- Driven finger of a two-jaw gripper; it also turns the other jaw.
- Datum: this jaw's pivot; x ahead, y towards the other jaw, jaws shut.
- Pivot: an M3 screw from the plate above, fixed in this piece.
- Other jaw: pivot at (0, 18), teeth of module 1.5, 12 to the circle, 25 degrees, one pointing at this pivot.
- Drive: a 20 mm crank about (-29.6, 9), swinging on the side away from the other jaw, and a 25 mm link below this jaw, pinned by an M3 screw fixed here. Working torque 0.12 N m.
- Travel: 100 degrees open.
- Must hold pegs up to 10 mm across and 20 g, about 31 mm ahead, on the line y = 9.
- 2,000 a year.

Where the link's pin stands decides how hard the jaw presses. On the finger's own line, 11 mm out, the shut link would have a lever of 1.4 mm. On an ear 45 degrees to the outside it has 7.4 mm, and each tip gets about 0.94 N before friction.

The jaw is laser-cut from 3 mm acrylic, teeth included. They are 2.2 mm thick at the pitch circle, thinned for 0.25 mm of backlash between the jaws, and stand so that a gap meets the other jaw's tooth. The two places under the finger have none.

The finger is 6 mm wide and bends inwards to meet the line y = 9. Its last 8 mm carry four serrations, 1 mm deep, for grip. Pivot and link pin get 2.7 mm holes for thread-forming M3 screws.

CAD program (CadQuery, mm):

```python
"""Right jaw."""

import math
import cadquery as cq

T = 3  # acrylic sheet
PILOT = 2.7  # an M3 screw forms its own thread; wide, as acrylic is brittle
JAW_Y = 9
MODULE, TEETH, PRESSURE_ANGLE, BACKLASH = 1.5, 12, 25, 0.25
TIP_R, ROOT_R = 10.4, 7.1
JAW_W, JAW_KNEE, JAW_CROOK, JAW_L, JAW_NOSE = 6, 24, 21.5, 35.3, 1.5
SERRATIONS, SERRATION_PITCH, SERRATION_DEPTH = 4, 2, 1
JAW_PIN = 11
EAR_ANGLE = 45
SMALL_END_R = 3.5


def polar(r, angle):
    return (r * math.cos(math.radians(angle)), r * math.sin(math.radians(angle)))


def jaw_blank(side, first_tooth):
    """A toothed wheel with a cranked, serrated finger; side 1 is the left jaw."""
    pitch_r = MODULE * TEETH / 2
    base_r = pitch_r * math.cos(math.radians(PRESSURE_ANGLE))

    def half(r):  # half a tooth's angle on the involute
        involute = lambda a: math.tan(a) - a
        roll = involute(math.acos(base_r / pitch_r)) - involute(math.acos(base_r / max(r, base_r)))
        return math.degrees((math.pi * MODULE - BACKLASH) / (4 * pitch_r) + roll)

    tooth = (
        cq.Workplane("XY")
        .lineTo(*polar(base_r, -half(base_r)))
        .threePointArc(polar(pitch_r, -half(pitch_r)), polar(TIP_R, -half(TIP_R)))
        .lineTo(*polar(TIP_R, half(TIP_R)))
        .threePointArc(polar(pitch_r, half(pitch_r)), polar(base_r, half(base_r)))
        .close()
        .extrude(T)
    )
    face = [(JAW_L - k * SERRATION_PITCH / 2, -JAW_Y + k % 2 * SERRATION_DEPTH) for k in range(2 * SERRATIONS + 1)]
    finger = [(0, JAW_W / 2), (JAW_KNEE, JAW_W / 2), (JAW_L, JAW_NOSE - JAW_Y), *face, (JAW_CROOK, -JAW_W / 2), (0, -JAW_W / 2)]
    angles = [a for k in range(TEETH) if 20 < (a := first_tooth + k * 360 / TEETH) < 340]

    blank = cq.Workplane("XY").circle(ROOT_R).extrude(T)
    for a in angles:
        blank = blank.union(tooth.rotate((0, 0, 0), (0, 0, 1), a))
    return blank.union(cq.Workplane("XY").polyline([(x, side * y) for x, y in finger]).close().extrude(T))


ear = (
    cq.Workplane("XY")
    .center(JAW_PIN / 2, 0)
    .slot2D(JAW_PIN + 2 * SMALL_END_R, 2 * SMALL_END_R)
    .extrude(T)
    .rotate((0, 0, 0), (0, 0, 1), -EAR_ANGLE)
)
jaw = (
    jaw_blank(-1, 180 / TEETH)
    .union(ear)
    .pushPoints([(0, 0), polar(JAW_PIN, -EAR_ANGLE)])
    .circle(PILOT / 2)
    .cutThruAll()
)

result = jaw
```
